Paper goes down a chute behind a printer's feed rollers, round under them and up in front. Design the guide on the inside of that bend. Measure from the feed shaft's axis and the middle of the paper path.

- Shaft 6.35 mm; four rubber rollers, 13.5 across and 10 wide, at 72 and 92 mm to each side. They must grip the paper against 9 mm rollers, sprung onto them from the front, 20° below level.
- An outer guide curves round the axis at radius 7.1. Paper is 254 wide and 0.09 thick at most.
- Two side plates, 0.91 thick, have their inner faces 128 mm from the middle. Their slots, 0.91 × 4.5, lie 5.6 mm off the axis, along legs that lean 15° outward: at 10 and 36 mm up the rear leg, 14 up the front one.
- For narrow paper, 0.61 mm edge guides swing through the rear leg 109.3 mm each side of the middle, between about 30 and 46 mm up.
- 30,000 a year.

A single sheet bent to a U does the whole job. I take 0.61 mm steel, blanked with all its openings while flat, bent on the brake and zinc plated.

The bend is 5.3 mm inside, so its outer face runs at radius 5.91. That leaves 1.2 mm for paper under the outer guide, and lets the 6.75 mm rollers stand 0.84 proud to grip it. The shaft clears the inside by 2.1.

Each roller has a window 12 mm wide, 1 mm clear at each side, that runs round the bend and 7 mm up both legs. The roller leaves the legs' inner faces about 4.2 mm up, so it cannot touch.

The rear leg is 43 mm long and the front one 19. At 255.9 wide the sheet just fits between the plates, and 4 mm tabs reach into their slots, so it needs no screws. Two slits, 1.5 wide and open at the top, let the edge guides through.

CAD program (FreeCAD, mm):

```python
"""Inner guide."""

from math import cos, radians, sin

import FreeCAD as App
import Part
from FreeCAD import Vector


def polar(r, angle, at=(0, 0)):
    return at[0] + r * cos(radians(angle)), at[1] + r * sin(radians(angle))


FOIL = 0.61
SIDES = -1, 1
GUIDE_HALF, NARROW_HALF = 128, 109.3
ROLLER_W = 10
ROLLER_XS = -92, -72, 72, 92
FRONT_LEAN, TAB_L = 15, 4
INNER_GUIDE = dict(radius=5.3, lean=15, rear=43, front=19, rear_tabs=(10, 36), front_tab=14, slit=(25, 47))


def paper_guide(radius, lean, rear, front, rear_tabs, front_tab, slit, wrap, notch):
    """A U round the feed shaft, with tabs at its ends, a window at each roller and a slit for each edge guide."""
    wide = GUIDE_HALF - 0.05
    outer = radius + FOIL
    start, end = 180 + FRONT_LEAN, 180 + FRONT_LEAN + wrap

    def leg(length, tabs):
        sheet = Part.makeBox(2 * wide, length, FOIL, Vector(-wide, 0, 0))
        corners = [e for e in sheet.Edges if e.BoundBox.ZLength > FOIL / 2 and e.BoundBox.YMin > length / 2]
        sheet = sheet.makeFillet(1.5, corners)
        for y in tabs:
            tab = Part.makeBox(2 * (wide + 1.8), TAB_L, FOIL, Vector(-wide - 1.8, y - TAB_L / 2, 0))
            tab = tab.makeFillet(0.5, [e for e in tab.Edges if e.BoundBox.ZLength > FOIL / 2])
            sheet = sheet.fuse(tab)
        return sheet.removeSplitter()

    rear_leg = leg(rear, rear_tabs)
    slit_r = 1.5 / 2
    for side in SIDES:
        x = side * NARROW_HALF
        low, high = slit[0] + slit_r, slit[1] - slit_r
        slot = Part.makeBox(2 * slit_r, high - low, FOIL, Vector(x - slit_r, low, 0)).multiFuse(
            [Part.makeCylinder(slit_r, FOIL, Vector(x, y, 0)) for y in (low, high)]
        )
        rear_leg = rear_leg.cut(slot)
    front_leg = leg(front, [front_tab])
    rear_leg.Placement = App.Placement(Vector(0, *polar(outer, -lean)), App.Rotation(0, 0, 90 - lean))
    front_leg.Placement = App.Placement(Vector(0, *polar(outer, start)), App.Rotation(180, 0, 90 - FRONT_LEAN))

    a, b, c = [Vector(-wide, *polar(outer, angle)) for angle in (start, (start + end) / 2, end)]
    d, e, f = [Vector(-wide, *polar(radius, angle)) for angle in (end, (start + end) / 2, start)]
    bend = Part.Wire(
        [
            Part.Arc(a, b, c).toShape(),
            Part.LineSegment(c, d).toShape(),
            Part.Arc(d, e, f).toShape(),
            Part.LineSegment(f, a).toShape(),
        ]
    )
    guide = Part.Face(bend).extrude(Vector(2 * wide, 0, 0)).multiFuse([rear_leg, front_leg])

    ahead, behind = polar(notch[0], start - 90), polar(notch[1], end + 90)
    window = [
        (0, 0.5),
        ahead,
        polar(12, start, ahead),
        polar(20, (start + end) / 2),
        polar(12, end, behind),
        behind,
    ]
    for x in ROLLER_XS:
        outline = Part.makePolygon([Vector(x - ROLLER_W / 2 - 1, *p) for p in window + window[:1]])
        guide = guide.cut(Part.Face(outline).extrude(Vector(ROLLER_W + 2, 0, 0)))
    return guide.removeSplitter()


result = paper_guide(**INNER_GUIDE, wrap=180 - INNER_GUIDE["lean"] - FRONT_LEAN, notch=(7, 7))
Part.show(result)
```
